Two inductive M12 sensors with 2 mm range, 700 mm apart along a linear module, mark the ends of its travel; they must switch 630 mm of travel apart. Design the target that they see. It hangs under the carriage's flat cheek, which starts 33.5 mm from the module's centreline and ends at 64 mm. The cheek has two M4 threads, 14 mm apart along the travel and 51.5 mm from the centreline; the sensors' axes lie 38.5 mm from it, and their faces look up from 3 mm below the cheek. A second copy in the same robot trips a limit sensor on another axis, which makes 200 a year.

Inductive sensors reach farthest on plain steel, so the target is a flat strip of DC01, laser-cut with no folds.

Each sensor switches as an end of the strip comes over it. The strip's length is therefore the difference between the two distances: 700 − 630 = 70 mm. The screws sit at the middle of that length, so it triggers alike at both ends.

Sheet of 2 mm leaves 3 − 2 = 1 mm of air above the sensors, half their range. The strip is 24 mm wide and starts flush with the cheek's inner edge, so it covers the sensor's axis by 5 mm.

The two 4.5 mm holes lie 6 mm off the strip's middle, toward the outside. An M4 button head there begins 47.7 mm from the centreline, while the sensor ends at 44.5 mm. The heads hang below the strip but pass 3 mm beside the sensor. Corners are rounded to 3 mm for the fitter's hands.

CAD program (FreeCAD, mm):

```python
"""Short flag."""

import FreeCAD as App
import Part
from FreeCAD import Vector

FLAG_W = 24
FLAG_T = 2
FLAG_SHORT = (-35, 35)
FLAG_SCREW = (7, 18)
CLEAR = {3: 3.4, 4: 4.5, 5: 5.5, 6: 6.6, 8: 9}
UP = Vector(0, 0, 1)
BOTH = (1, -1)


def drill(shape, points, along, d, depth):
    return shape.cut([Part.makeCylinder(d / 2, depth, p, along) for p in points])


def slab(w, h, r, z0, z1, at=(0, 0)):
    """A rectangle with round corners, from z0 to z1."""
    body = Part.makeBox(w, h, z1 - z0, Vector(at[0] - w / 2, at[1] - h / 2, z0))
    corners = [e for e in body.Edges if e.BoundBox.ZLength > (z1 - z0) / 2]
    return body.makeFillet(r, corners)


FLAG_HOLES = [Vector(i * FLAG_SCREW[0], FLAG_SCREW[1] - FLAG_W / 2, 0) for i in BOTH]
span = FLAG_SHORT

strip = slab(span[1] - span[0], FLAG_W, 3, 0, FLAG_T, (sum(span) / 2, 0))
strip = drill(strip, FLAG_HOLES, UP, CLEAR[4], FLAG_T)

result = strip
Part.show(result)
```
